The compass of a drone has to stand clear of an arm that carries motor current. This part is the post between a clamp on the arm and the compass.

- Clamp: flat boss, 16 mm across, 23 mm above the arm's axis. A 3.4 mm hole goes up through it; an M3 screw from below stands out by 4.6 mm.
- Compass: round case, 57 mm across, 38 g, with a flat underside for glue. That underside belongs 41 mm above the arm's axis.
- Someone will lean on the case's edge one day: 50 N downward.
- It must not be magnetic, and lives in spray.

200 a year.

The two heights fix the length at 18 mm. Everything is round, so it is turned from 6061 bar, which is non-magnetic, and anodised.

The foot is 11 mm across and stays inside the boss. Its M3 thread is 6 mm deep, more than the screw's 4.6 mm, so the screw clamps before it bottoms.

Above the thread the post narrows to 5.6 mm, then opens to a disc of 24 mm, 2 mm thick at its rim, which gives the glue 450 mm².

The neck is the weakest place. 50 N on the case's edge is 50 × 28.5 = 1,425 N mm; over a section modulus of 17 mm³ that makes 83 MPa, under a third of the yield. Tapping, turning and necking are done in one chucking, so foot and disc run true, and the post is then parted off.

The model, in build123d:

```python
"""Compass mast. z = 0 is its foot, 23 mm above the arm's axis, and z points up to the compass."""

from typing import NamedTuple
from build123d import *

COMPASS_UP = 41
MAST_FOOT = 23
COARSE = {2.5: 0.45, 3: 0.5, 4: 0.7, 5: 0.8, 6: 1, 8: 1.25}
UP = (0, 0, 1)


class Bore(NamedTuple):
    """A hole from its mouth inward. A tapped one has its thread's size and length; depth is then the tap drill's."""
    at: tuple
    along: tuple
    d: float
    depth: float
    thread: float = 0
    through: bool = True
    reamed: bool = False


def tapped(at, along, d, length):
    return Bore(at, along, d, length + 3 * COARSE[d], length, False)


def rod(at, along, d, length, mode=Mode.ADD):
    add(Solid.make_cylinder(d / 2, length, Plane(at, z_dir=along)), mode=mode)


def drill(bores):
    for b in bores:
        if b.thread:
            rod(b.at, b.along, b.d, b.thread, Mode.SUBTRACT)
        rod(b.at, b.along, round(b.d - COARSE[b.d], 1) if b.thread else b.d, b.depth, Mode.SUBTRACT)


def turn(profile, axis=Axis.Z, mode=Mode.ADD):
    """Revolves a closed list of (radius, place along the axis)."""
    out = Vector(0, 0, 1) if abs(axis.direction.X) > 0.5 else Vector(1, 0, 0)
    revolve(Face(Wire.make_polygon([axis.position + out * r + axis.direction * h for r, h in profile])), axis, mode=mode)


MAST_H, MAST_HOLE = COMPASS_UP - MAST_FOOT, tapped((0, 0, 0), UP, 3, 6)


def mast_profile():
    return [(0, 0), (5.5, 0), (5.5, 1), (2.8, 12.5), (2.8, 15), (12, MAST_H - 2), (12, MAST_H), (0, MAST_H)]


with BuildPart() as mast:
    turn(mast_profile())
    drill([MAST_HOLE])

result = mast.part
```
